Each side of a robot's elbow needs a round trim piece that fills the opening between the arm's covers and carries a cap. The datum is the outer face of the elbow's metal fork, on the elbow axis.

- The fork's end is a round eye of 24 mm diameter, flat outside. The part turns with it.
- Screws in the eye must stay reachable through the part: four heads of 4.7 mm on a 14 mm circle on one side, and one head of 9.5 mm on the other.
- A cap with a 40.6 mm spigot, 2 mm long, closes the outer end, 13 mm from the fork.
- The upper arm's cover moves past by up to 90°. It leaves a radius of 18.5 mm at the fork, 24 mm at 5 mm out, and 26 mm from 10 mm out.
- Light touches only.
- 2,400 a year, four per robot.

The free space widens outward, so the part becomes a dish. Its radius is 17.3 mm at the fork and 22.5 mm at the rim, inside the moving cover's edge all the way.

At 2,400 a year, one simple injection mould in ABS serves both sides of both elbows, since the part is fully round. It opens toward the rim, so it leaves the core without slides.

The floor is 2 mm thick with a 20 mm hole. The four screw heads reach out to 9.35 mm radius, so a key gets at them with the cup in place. The floor round the hole is bonded to the fork's eye and the arm below it. At the rim the inside is 41 mm wide and guides the cap's spigot with 0.1 to 0.2 mm of play a side. The inside corners are rounded, R1.

The part in CadQuery (millimetres):

```python
"""Elbow cup. Along z from the fork's outer face."""

import cadquery as cq

CORNER_R = 1  # inside corners
ELBOW_R = 15.8
ELBOW_CUP_R = 22.5
ELBOW_CUP_X = 38
SERVO_H = 36
DISC_H = 4
FORK_T = 3
FORK_SPAN = SERVO_H + 2 * DISC_H


def corners_at(a, b):
    return cq.selectors.NearestToPointSelector((*a, 0)) + cq.selectors.NearestToPointSelector((*b, 0))


depth = ELBOW_CUP_X - FORK_SPAN / 2 - FORK_T
inside = (ELBOW_CUP_R - 2.2, depth - 3.5), (ELBOW_R + 0.3, 2)
profile = (
    cq.Sketch()
    .polygon(
        [
            (10, 0),
            (ELBOW_R + 1.5, 0),
            (ELBOW_CUP_R - 0.2, depth - 4),
            (ELBOW_CUP_R, depth),
            (ELBOW_CUP_R - 2, depth),
            *inside,
            (10, 2),
            (10, 0),
        ]
    )
    .vertices(corners_at(*inside))
    .fillet(CORNER_R)
    .reset()
)
cup = cq.Workplane("XZ").placeSketch(profile).revolve(360, (0, 0, 0), (0, 1, 0))

result = cup
```
